A delivery drone of 27 kg stands on two of these, one along each side. Please design the bare runner.

Datum: its middle.
- Two legs join it by tees at 62 mm each way. Each tee is 48 mm long with a 20 mm bore. A 2.9 mm tapping screw at its centre must fix its place and its angle.
- Foam sleeves with a 19 mm bore are pushed over the free ends, and rubber caps cover the tips.

The 10 kg cargo box is drawn out toward the tail by 270 mm before it leaves its rails. On level ground the drone must not tip meanwhile. In a tail-first landing one end takes 400 N. It will lie in wet grass. 120 are needed a year.

Tipping sets the least length. Drawing the box out moves the centre of mass by 10 x 270 / 27 = 100 mm. At 480 mm long the skid reaches 240 mm from its middle, so 140 mm remain for a push on the box.

Strength sets the section. The end stands 154 mm beyond the tee, and 400 N there makes 62 N m. A tube of 20 x 1.5 mm in 6061-T6 sees 164 MPa, against a yield of about 275 MPa. Its diameter fits the tees, and stretches the foam's 19 mm bore by 1 mm, so the foam grips.

The tube is sawn, drilled and anodised. Two 2.3 mm pilot holes lie 124 mm apart, through one wall only. One jig drills both in line, so the two legs take the same lean.

The model, in FreeCAD:

```python
"""Skid. It lies along Z with the origin at one end, so its middle, the brief's datum, is at Z = 240."""

import FreeCAD as App
import Part
from FreeCAD import Vector

TAPPING_PILOT = 2.3
LEG_D = 20
LEG_WALL = 1.5
LEG_Y = 62
SKID_LENGTH = 480


def both(half):
    return -half, half


def rod(d, start, end):
    way = end - start
    return Part.makeCylinder(d / 2, way.Length, start, way)


def tube(outer, inner, length):
    return Part.makeCylinder(outer / 2, length).cut(Part.makeCylinder(inner / 2, length))


SKID_PILOTS = [SKID_LENGTH / 2 + y for y in both(LEG_Y)]

piece = tube(LEG_D, LEG_D - 2 * LEG_WALL, SKID_LENGTH)
for z in SKID_PILOTS:
    piece = piece.cut(rod(TAPPING_PILOT, Vector(LEG_D, 0, z), Vector(0, 0, z)))

result = piece.removeSplitter()
Part.show(result)
```
